On the front of a rack power strip, a small display and one button need a frame that goes in from the front without tools. Datum: centre of the panel opening, z = 0 on the panel's face, outwards positive, in mm.

The opening is 66.6×33 in 2 mm painted steel; allow 0.3 for paint. Behind it, 70×33.4 is clear. Another board begins at z -18, and the panel is 43.3 high.

The frame carries a circuit board of 62×29.4×1.6, held by four 2.2×6.5 tapping screws from behind at x ±28, y ±11.5. On the board's front sit a display, 44×29.4 and 6 thick, with a visible area of 40×27.5, both centred on x -3.5, and a switch at x 27 with a 3.5 stem that ends 9 above the board.

A finger presses the button with a few newtons. Mains wiring runs nearby. Quantity: 5,000 a year.

PC-ABS in a flame-retardant grade is stiff enough for a frame, springy enough for snaps and easy to mould. The rim is 70 x 38 mm and 3 mm proud, so it covers the opening all round.

The depth follows from the display. Bosses 6.3 mm long put the board's face at z -5.3, which leaves 0.3 mm between the glass and the 2 mm front wall. The button's stem then ends 0.7 mm outside the rim.

A box 66 x 32.6 mm reaches back to z -15 and shields the board. Each end wall holds a snap arm, 8 mm wide and 11 mm long, rooted at the rear and cut free by 1.2 mm slits. Its barb catches 0.6 mm behind the steel and stands 2.3 mm behind the panel's face, which leaves the 0.3 mm for paint. Arms and barbs need a slide at each end of the mould. A dish 0.4 mm deep marks each end of the front.

The model, in CadQuery:

```python
"""Meter bezel."""

import math
import cadquery as cq

POWDER_ROOM = 0.3  # for the paint, in the grip of the snap arms
PANEL_T = 2
DRAFT = 0.5
BEZEL, BEZEL_PROUD, BEZEL_WALL = (70, 38), 3, 2
WINDOW, WINDOW_X, BUTTON_X, BUTTON_D = (40, 27.5), -3.5, 27, 3.5
DISH_X, DISH_H, DISH_DEPTH = (-27, 23.5), (23, 33), 0.4
CASE, CASE_WALL, CASE_DEPTH = (66, 32.6), 1.3, 15
ARM_W, ARM_L, SLIT, BARB, SNAP_Z = 8, 11, 1.2, 0.9, -PANEL_T - POWDER_ROOM
DISPLAY = (44, 29.4, 6)
METER_SCREWS = (56, 23)
METER_BOSS_H = DISPLAY[2] + 0.3
METER_BOARD_Z = BEZEL_PROUD - BEZEL_WALL - METER_BOSS_H


def meter_room():
    return (
        cq.Workplane("XY", origin=(0, 0, -CASE_DEPTH))
        .sketch()
        .rect(CASE[0] - 2 * CASE_WALL + 0.26, CASE[1] - 2 * CASE_WALL + 0.26)
        .vertices()
        .fillet(0.6)
        .finalize()
        .extrude(CASE_DEPTH + BEZEL_PROUD - BEZEL_WALL, taper=DRAFT)
    )


end = CASE[0] / 2
bezel = (
    cq.Workplane("XY")
    .sketch()
    .rect(*BEZEL)
    .vertices()
    .fillet(2)
    .finalize()
    .extrude(BEZEL_PROUD, taper=2)
    .faces(">Z")
    .edges()
    .fillet(0.5)
)
case = (
    cq.Workplane("XY")
    .sketch()
    .rect(*CASE)
    .vertices()
    .fillet(1.5)
    .finalize()
    .extrude(CASE_DEPTH, taper=DRAFT)
    .mirror("XY")
)
bezel = bezel.union(case).cut(meter_room())

# a shallow dish at each end
for inner, outer in zip(DISH_X, (1 - BEZEL[0] / 2, BEZEL[0] / 2 - 1)):
    run = abs(outer - inner)
    side_angle = math.degrees(math.atan(2 * run / (DISH_H[1] - DISH_H[0])))
    dish = (
        cq.Workplane("XY", origin=((inner + outer) / 2, 0, BEZEL_PROUD))
        .sketch()
        .trapezoid(DISH_H[1], run, side_angle, angle=90 if inner > 0 else -90)
        .finalize()
        .extrude(DISH_DEPTH, taper=55)
        .mirror("XY", (0, 0, BEZEL_PROUD))
    )
    bezel = bezel.cut(dish)

window = cq.Workplane("XY", origin=(WINDOW_X, 0, BEZEL_PROUD)).rect(*WINDOW).extrude(-BEZEL_WALL)
button = cq.Workplane("XY", origin=(BUTTON_X, 0, BEZEL_PROUD)).circle(BUTTON_D / 2 + 0.25).extrude(-BEZEL_WALL)
bezel = bezel.cut(window).cut(button)

bosses = (
    cq.Workplane("XY", origin=(0, 0, BEZEL_PROUD - BEZEL_WALL))
    .rarray(*METER_SCREWS, 2, 2)
    .circle(2.25)
    .extrude(METER_BOSS_H, taper=1)
    .mirror("XY", (0, 0, BEZEL_PROUD - BEZEL_WALL))
)
bore = cq.Solid.makeCone(0.95, 0.85, METER_BOSS_H - 0.4)
bores = (
    cq.Workplane("XY", origin=(0, 0, METER_BOARD_Z))
    .rarray(*METER_SCREWS, 2, 2)
    .eachpoint(lambda loc: bore.moved(loc), useLocalCoordinates=True)
)
bezel = bezel.union(bosses).cut(bores)

# a snap arm in each end wall
ends = [(-end, 0), (end, 0)]
arms = cq.Workplane("XY").pushPoints(ends).box(4, ARM_W, ARM_L, centered=(True, True, False))
slits = (
    cq.Workplane("XY")
    .pushPoints(ends)
    .box(4, ARM_W + 2 * SLIT, ARM_L - SNAP_Z, centered=(True, True, False))
    .cut(arms)
    .translate((0, 0, SNAP_Z - ARM_L))
)
barb = (
    cq.Workplane("XZ")
    .polyline([(end - 0.5, SNAP_Z), (end - 0.5, SNAP_Z - 4.5), (end + BARB, SNAP_Z - 0.6), (end + BARB, SNAP_Z)])
    .close()
    .extrude(ARM_W / 2, both=True)
)
bezel = bezel.cut(slits).union(barb).union(barb.mirror("YZ"))

result = bezel
```
